Four safety laser scanners hang head down in the corners of a mobile robot, and each needs a mount that lets a fitter put it in from underneath. The scanner is 80 x 80 in plan with corners of radius 16, weighs 0.8 kg, and has four M5 threads, 8 deep, on a 56 mm square in its upper face. Above it, centred on the same axis, is a flat steel pad 116 long and 40 wide with two M5 threads 96 apart. The only way in is an opening in the floor plate, about 2 mm larger all round than the scanner, which may be notched on both sides in line with the pad's threads. Indoor use; 1,600 a year.

The scanner's threads face up and are out of reach once it hangs in place. So the plate is screwed to it on the bench, and two ears then carry both.

The plate repeats the scanner's 80 mm square and its corners, so its body passes the same opening. Its ears are 20 wide and 116 over their ends, with 5.5 holes 96 apart. They and the key need the opening's two notches, 24 wide and 120 from end to end. An M5 head there clears the scanner's side by almost 4 mm, and a long key reaches it from below.

The four scanner screws go in from above and are countersunk flush. Their heads need 2.9 mm of depth, and 5 mm of plate leaves 2.1 under them. An M5 x 12 screw then enters the scanner by 7 of its 8.

S235 is laser-cut, countersunk and zinc-plated. Flat plate is enough for 0.8 kg.

CAD program (CadQuery, mm):

```python
"""Scanner plate. A scanner is screwed under it on the bench; its ears are then reached from below."""

import cadquery as cq

CORNER_EARS = 96
CORNER_EAR_W = 20
SCANNER_W = 80
SCANNER_R = 16
SCANNER_BOLTS = 56
SCANNER_PLATE_T = 5
CLEAR = {3: 3.4, 4: 4.5, 5: 5.5, 6: 6.6, 8: 9}

# A scanner's body and the ears of its plate
ears = (
    cq.Workplane("XY")
    .slot2D(CORNER_EARS + CORNER_EAR_W, CORNER_EAR_W)
    .extrude(-SCANNER_PLATE_T)
)
plate = (
    cq.Workplane("XY")
    .rect(SCANNER_W, SCANNER_W)
    .extrude(-SCANNER_PLATE_T)
    .edges("|Z")
    .fillet(SCANNER_R)
    .union(ears)
)
plate = (
    cq.Workplane("XY")
    .add(plate.val())
    .pushPoints([(-CORNER_EARS / 2, 0), (CORNER_EARS / 2, 0)])
    .hole(CLEAR[5])
)

# Clearance holes countersunk for ISO 10642 heads
plate = plate.rarray(SCANNER_BOLTS, SCANNER_BOLTS, 2, 2).cskHole(CLEAR[5], 2 * 1.12 * 5, 90)

result = plate
```
